This part closes the back of a seven-wire print head, over its rocking armatures. Datum: the plane of the magnet poles, and the head's axis.

- Seven mild steel armatures, equally spaced with one at 12 o'clock, lie on the plane. Each is 0.91 thick, 6 wide, reaches from radius 20 to 2.6 and rocks at radius 18.2.
- The cover guides them sideways, and stops them when they have risen 0.55 at radius 3.3.
- A 36 × 1.5 O-ring at radius 18.75 must press on their tails; it pushes back with up to 35 N in all.
- Seven lugs, 10 wide, stand under the armatures out to radius 20.7. They must key the cover against turning.
- One 2.2 mm tapping screw on the axis holds it, in a 4 mm post that rises 1.45.
- A flat cable, 14 wide, leaves at 6 o'clock and needs support to radius 33.
- Head diameter at most 44; the head runs hot.
- 30,000 a year.

So many pockets in one piece call for moulding, and heat and armature blows for glass-filled PBT. Every recess opens along the axis, so a plain two-part mould makes it, gated at the rim.

The pockets' depth sets the stroke. An armature that has risen 0.55 mm at the wire stands 0.91 + 0.57 = 1.48 mm high at its tip, so the pockets are 1.5 deep. They are 6.3 wide, 0.15 clear at each side. The O-ring's groove is 2.15 deep: over a 0.91 armature that leaves 1.24 for a 1.5 cord, which squeezes it by about 0.26.

Six teeth, 2 mm deep, drop between the lugs. The seventh place is left open for the cable, which lies on a tongue 14 wide and 1.8 thick. The plate is 3.8 thick, with 2.3 left over the pockets and 1.65 over the ring's groove, and a 5.5 mm rim stiffens it against the ring's push. The screw's head sits in a ringed recess below the rim, on 1.8 mm of plastic. Three small pads stand inside the rim.

CAD program (CadQuery, mm):

```python
"""Head cover. Its pockets guide the armatures and stop them; its teeth key it between the yoke's lugs, and its tongue holds the flexible cable."""

import cadquery as cq

PLAY = 0.1
M2_CLEAR = 2.4
SIDES = -1, 1
HEAD_D = 42
COVER_T = 5.5
POLES = [90 + k * 360 / 7 for k in range(7)]
LUG_W = 10
HEEL_R = 20
RING_R, RING_CORD, RING_GROOVE = 18.75, 1.5, 2.15  # the O-ring bears behind the fulcrum, and helps the wire back
ARMATURE_ROOM = 1.5
FLEX_W = 14
TONGUE_END = 33


def turned(*profile):
    """Revolves a profile of (diameter, z) about z."""
    return cq.Workplane("XZ").polyline([(d / 2, z) for d, z in profile]).close().revolve(360, (0, 0, 0), (0, 1, 0))


inner, outer = (2 * RING_R + way * (RING_CORD + 0.4) for way in SIDES)

pocket = (
    cq.Workplane()
    .polyline([(0.15, -3.15), (0.15, 3.15), (-10.1, 3.15), (-16, 1.25), (-16, -1.25), (-10.1, -3.15)])
    .close()
    .extrude(ARMATURE_ROOM)
    .val()
)
pockets = cq.Workplane().polarArray(HEEL_R, POLES[0], 360, 7).eachpoint(lambda loc: pocket.moved(loc), True)

teeth = (
    cq.Workplane()
    .circle(HEAD_D / 2)
    .circle(outer / 2)
    .extrude(-2)
    .cut(cq.Workplane().polarArray(HEEL_R, POLES[0], 360, 7).rect(6, LUG_W + 2 * PLAY).extrude(-2))
    .cut(cq.Workplane().center(0, -HEEL_R).rect(FLEX_W, 6).extrude(-2))
)

tongue = (
    cq.Workplane()
    .center(0, -(RING_R + TONGUE_END) / 2)
    .rect(FLEX_W, TONGUE_END - RING_R)
    .extrude(1.8)
    .edges("|Z")
    .edges("<Y")
    .fillet(1.5)
)

keys = (
    cq.Workplane("XY", origin=(0, 0, 3.8))
    .polarArray(18, 30, 360, 3)
    .rect(3.5, 6)
    .extrude(1.2)
    .edges("|Z")
    .fillet(0.8)
)

cover = (
    turned((0, 0), (HEAD_D, 0), (HEAD_D - 0.2, COVER_T - 0.6), (HEAD_D - 1.4, COVER_T), (HEAD_D - 4, COVER_T), (HEAD_D - 4.2, 3.8), (12.2, 3.8),
           (12, COVER_T - 0.5), (8.2, COVER_T - 0.5), (8, 3.3), (0, 3.3))
    .union(teeth)
    .union(tongue)
    .cut(cq.Workplane().circle(6).extrude(ARMATURE_ROOM))
    .cut(pockets)
    .cut(cq.Workplane().circle(outer / 2).circle(inner / 2).extrude(RING_GROOVE))
    .union(keys)
    .cut(cq.Workplane().circle(M2_CLEAR / 2).extrude(COVER_T))
)

result = cover
```
